Lower front skin of a pavement robot, 20 a year. It closes the body between the chassis deck and the painted shell above, and takes rain, road spray and stone chips. Heights are from the floor, y from the centreline.

- The shell is 3 mm thick and ends at 487. There it is 354 to each side at the body's cross seam and reaches 343 ahead of that seam. From there up its front leans back 14.8 degrees. The skirt joins its inner face.
- The deck's upper face is at 353. A foam strip on its edge, 5 high, presses outward against the skirt.
- Two sensor pods with round ends, 56 × 34, look out at y ±168, height 394. Pod and opening together scatter by up to 0.75.
- Two bumpers are each held from behind by two 4.2 mm tapping screws, at y 140 and 205, height 445.
- A 60 mm loudspeaker sits behind the right side, 88 ahead of the seam, height 431.

A large, shallow skin at 20 a year suits vacuum-formed ABS, 3 mm thick. I form it as a tray in a hollow tool and cut the floor away. The 3 mm is the wall after forming: with its floor and a wall across the back, the tray has about 2.2 times the area of its mouth, so a 3 mm sheet would come out near 1.4. It takes a 7 mm sheet, which leaves 3.2 on average. For release it must widen all the way up: the side moves out from 23 mm inside the body's line at 362 to 3.35 at 487, nearly 9 degrees.

The lower edge is at 350, just below the deck's face, so the foam strip has wall to press on. The upper edge runs on to 499, which gives a 12 mm lap behind the shell for glue. At the sides the gap is 0.1 to 0.35. At the front the shell leans back and the skirt, which must leave its tool, cannot follow: there the gap opens from 0.1 at 499 to 3.5 at 487. The lap therefore needs a paste adhesive that fills 4 mm, not a thin glue or solvent.

The pod openings are routed to 56.8 × 34.8. The 0.8 takes up the scatter: the pod rests on the sill and glue fills the rest. Sound leaves through 19 holes of 4 mm in two rings round a middle one. The four bumper holes are 4.5.

The model, in build123d:

```python
"""Front skirt."""

from functools import cache
from itertools import pairwise
from math import asin, atan2, cos, degrees, radians, sin, tan
from build123d import *

FRONT, REAR, LEFT, RIGHT = 1, -1, 1, -1
CLEAR = {3: 3.4, 4: 4.5, 5: 5.5, 6: 6.6, 8: 9}  # clearance holes
BOND = 0.1  # glue line
DECK_Z = 350
WALL = 3
SEAM_X, SEAM_GAP, BODY_HALF = 130, 0.6, 354
SIDE_DRAFT = 1.1  # degrees in plan: the side walls close in from the seam, in line with the shell's
SKIRT_Z = DECK_Z
BELT_Z = 487
REACH = {FRONT: 343, REAR: 579}  # from the seam, at the belt line
LEAN = {FRONT: 14.8, REAR: 4.8}
TUCK = {FRONT: 2.2, REAR: 5.6}
CORNER = {FRONT: 125, REAR: 112}
BOW = {FRONT: 1050, REAR: 2500}
PAST = 60  # each half's shape runs on past the seam
SKIRT_IN, SKIRT_HEM, SKIRT_HEM_R, LAP = 23, 12, 14, 12
SKIRT_LINE = [(SKIRT_IN + 14, SKIRT_Z - SKIRT_HEM), (SKIRT_IN, SKIRT_Z + SKIRT_HEM), (WALL + 0.35, BELT_Z), (WALL - 0.15, BELT_Z + 2 * LAP)]  # it widens all the way up, to leave a hollow tool
SKIRT_BLENDS = [(1, SKIRT_HEM_R)]
BUMPER_Z = 445
BUMPER_SCREW_Y = (140, 205)
POD = (56, 34)
POD_Y = 168
POD_Z = 394
POD_ROOM = 0.8  # a pod lies on the sill of its opening, and glue fills the room above and beside it
POD_HOLE, POD_HOLE_Z = (POD[0] + POD_ROOM, POD[1] + POD_ROOM), POD_Z + POD_ROOM / 2 - BOND
SPEAKER_S, SPEAKER_Z, SPEAKER_RINGS, SPEAKER_PITCH, SPEAKER_HOLE = 88, 431, 2, 12, 4


def facing(point, z_dir, x_dir=None):
    return Location(Plane(origin=point, z_dir=z_dir, x_dir=x_dir))


def polar(r, angle):
    return r * cos(radians(angle)), r * sin(radians(angle))


def plan(end, z, inset, past=PAST, level=None, tucked=False):
    """The front or rear half of the body's outline at height z: drafted sides, round corners, a bowed end."""
    lean, tuck = tan(radians(LEAN[end])), tan(radians(TUCK[end]))
    reach = REACH[end] - inset - (lean * LAP + tuck * max(BELT_Z - z, 0) if tucked else lean * (z - BELT_Z))
    corner, bow, draft = CORNER[end] - inset, BOW[end] - inset, radians(SIDE_DRAFT)
    normal, hub = Vector(sin(draft), cos(draft)), Vector(reach - bow, 0)
    side = BODY_HALF * cos(draft) - inset
    angle = asin((side - corner - hub.dot(normal)) / (bow - corner)) - draft
    ray = Vector(cos(angle), sin(angle))
    points = [Vector(-past, (side + past * normal.X) / normal.Y), hub + ray * (bow - corner) + normal * corner, hub + ray * bow]
    a, b, c = [(SEAM_X + end * p.X, end * p.Y) for p in points]
    d, e, f = [(x, -y) for x, y in (c, b, a)]
    with BuildSketch(Plane.XY.offset(z if level is None else level)) as outline:
        with BuildLine():
            Line(f, e)
            RadiusArc(e, d, -corner)
            RadiusArc(d, c, -bow)
            RadiusArc(c, b, -corner)
            Polyline(b, a, f)
        make_face()
    return outline.sketch


def moved_in(line, wall):
    """A wall line of (inset, z), moved inward square to itself."""
    slopes = [atan2(b[0] - a[0], b[1] - a[1]) for a, b in pairwise(line)]
    mitres = [(wall / cos((t - s) / 2), (s + t) / 2) for s, t in pairwise([slopes[0], *slopes, slopes[-1]])]
    return [(inset + k * cos(m), z - k * sin(m)) for (inset, z), (k, m) in zip(line, mitres)]


def hull(end, line, wall, blends):
    """Half of the body along a wall line, or the room inside that wall. Blends: (row, radius, negative if hollow)."""
    rows = moved_in(line, wall)
    with BuildPart() as part:
        loft([plan(end, z, inset, PAST + wall, tucked=line is SKIRT_LINE) for inset, z in rows], ruled=True)
        for row, radius in blends:
            crease = part.edges().filter_by(lambda e: all(abs((e @ t).Z - rows[row][1]) < 0.01 for t in (0, 0.5, 1)))
            fillet(crease.filter_by(lambda e: end * (e.center().X - SEAM_X) > 1 - PAST), abs(radius - wall))
    return part.part


def on_side(end, hand, s, z=0, inset=0):
    """A place on a side wall, s from the seam: its y points outward, its z up."""
    draft = radians(SIDE_DRAFT)
    turn = degrees(atan2(-end * sin(draft), hand * cos(draft)))
    return Pos(SEAM_X + end * s, hand * (BODY_HALF - s * tan(draft)), z) * Rot(0, 0, turn) * Pos(0, -inset, 0)


def on_end(body, end, y, z):
    """A place on the front or rear wall of a body: its z points outward."""
    hits = body.find_intersection_points(Axis((SEAM_X, y, z), (end, 0, 0)))
    point, normal = max(hits, key=lambda hit: end * hit[0].X)
    return facing(point, normal, Vector(0, 0, 1).cross(normal))


def between(end, low, high):
    """All that lies on one side of the seam, between two heights."""
    return Solid.make_box(1000, 1000, high - low, Plane((SEAM_X + 500 * (end - 1) + end * SEAM_GAP / 2, -500, low)))


@cache
def skirt(end, wall=0):
    return hull(end, SKIRT_LINE, wall, SKIRT_BLENDS)


@cache
def bumper_screw_places(hand):
    return [on_end(skirt(FRONT, WALL), FRONT, hand * y, BUMPER_Z) * Rot(180, 0, 0) for y in BUMPER_SCREW_Y]


def speaker_place():
    """On the skirt's outer face, z outward."""
    (low_in, low), (high_in, high) = SKIRT_LINE[1:3]
    slope = (low_in - high_in) / (high - low)
    return on_side(FRONT, RIGHT, SPEAKER_S, SPEAKER_Z, high_in + slope * (high - SPEAKER_Z)) * Rot(-90 - degrees(atan2(slope, 1)), 0, 0)


def speaker_holes():
    spots = [(0, 0)] + [polar(SPEAKER_PITCH * ring, 60 * k / ring) for ring in range(1, SPEAKER_RINGS + 1) for k in range(6 * ring)]
    return [speaker_place() * Pos(x, y) for x, y in spots]


with BuildPart() as part:
    add(skirt(FRONT))
    add(skirt(FRONT, WALL), mode=Mode.SUBTRACT)
    add(between(FRONT, SKIRT_Z, BELT_Z + LAP), mode=Mode.INTERSECT)
    with BuildSketch(Plane.YZ.offset(SEAM_X)):
        with Locations((POD_Y, POD_HOLE_Z), (-POD_Y, POD_HOLE_Z)):
            SlotOverall(*POD_HOLE)
    extrude(amount=REACH[FRONT], mode=Mode.SUBTRACT)
    with Locations(*speaker_holes()):
        Cylinder(SPEAKER_HOLE / 2, 12, mode=Mode.SUBTRACT)
    with Locations(*bumper_screw_places(LEFT), *bumper_screw_places(RIGHT)):
        Cylinder(CLEAR[4] / 2, 12, mode=Mode.SUBTRACT)

result = part.part
```
